The printing face of a cap press: it takes heat from a flat element above and presses it into a transfer on a curved pad below.

Datum: middle of the plate; x front to back, y across, in mm.
- Pad: convex, 78 outer radius about an axis along x, 90 long, reaching 62° to each side. Print area: 130 along the curve by 80.
- Flat element on top, 96 (x) × 124 (y), 500 W.
- Four M6 studs at (±21, ±28), screwed in 8 deep, hold the plate from above.
- Temperature probe: M4 screw at (−36, 0). Cut-out: M3 screws at (0, ±12). Both sit on the plate itself.
- A hood leaves room for 110 × 154.
- Up to 235 °C; thrust up to 1700 N.
- Transfers and glue must not stick. 400 a year.

Heat must spread from a flat back to a curved face, so I want solid aluminium. The section is constant along x, which suits an extrusion in 6063-T6, sawn to length, drilled and tapped. The face gets a PTFE coat.

The hollow has the pad's 78 mm radius. The plate is 104 mm long, 7 mm past the pad at each end. It is 136 mm wide with rims 35 mm below the crown, so the hot face measures 154 mm along the curve and covers the print with 12 mm to spare at each side.

The crown is 11 mm thick, and the blind holes settle that: the M4 hole, with its drill point, goes 8.9 mm deep and leaves 2.1 mm above the printing face. The M6 threads are 9.5 mm deep, over one and a half diameters, and stand where the plate has already thickened to 16 mm.

The part in OpenSCAD (millimetres):

```openscad
// Heat plate. Origin at the crown of the PTFE-coated face.

$fn = 96;

PITCH = [[3, 0.5], [4, 0.7], [5, 0.8], [6, 1], [8, 1.25], [12, 1.75]];
PLATEN_SIZE = [104, 136];
PLATEN_SAG = 35;
PLATEN_WEB = 11;
STUDS = [for (x = [-21, 21], y = [-28, 28]) [x, y]];
STUD_THREAD = 9.5;
CUTOUT_SCREWS = [[0, -12], [0, 12]];
SENSOR_AT = [-36, 0];
SENSOR_THREAD = 6.5;
PLATEN_THREADS = [
    [STUDS, 6, STUD_THREAD],
    [[SENSOR_AT], 4, SENSOR_THREAD],
    [CUTOUT_SCREWS, 3, SENSOR_THREAD]
];
TABLE_R = 68;
PAD_T = 10;

eps = 0.01;

// The room of a blind tapped hole, down from z = 0.
module tapped(d, depth) {
    pitch = lookup(d, PITCH);
    core = (d - pitch) / 2;
    drilled = depth + 2 * pitch;
    rotate_extrude()
        polygon([
            [0, eps],
            [0, -drilled - 0.6 * core],
            [core, -drilled],
            [core, -depth],
            [d / 2, -depth],
            [d / 2, eps]
        ]);
}

module plate() {
    length = PLATEN_SIZE[0];
    width = PLATEN_SIZE[1];
    r = TABLE_R + PAD_T;
    rotate([90, 0, 90])
        linear_extrude(height = length, center = true)
            difference() {
                translate([-width / 2, -PLATEN_SAG])
                    square([width, PLATEN_WEB + PLATEN_SAG]);
                translate([0, -r])
                    circle(r = r, $fn = 360);
            }
}

difference() {
    plate();
    for (thread = PLATEN_THREADS, at = thread[0])
        translate([at[0], at[1], PLATEN_WEB])
            tapped(thread[1], thread[2]);
}
```
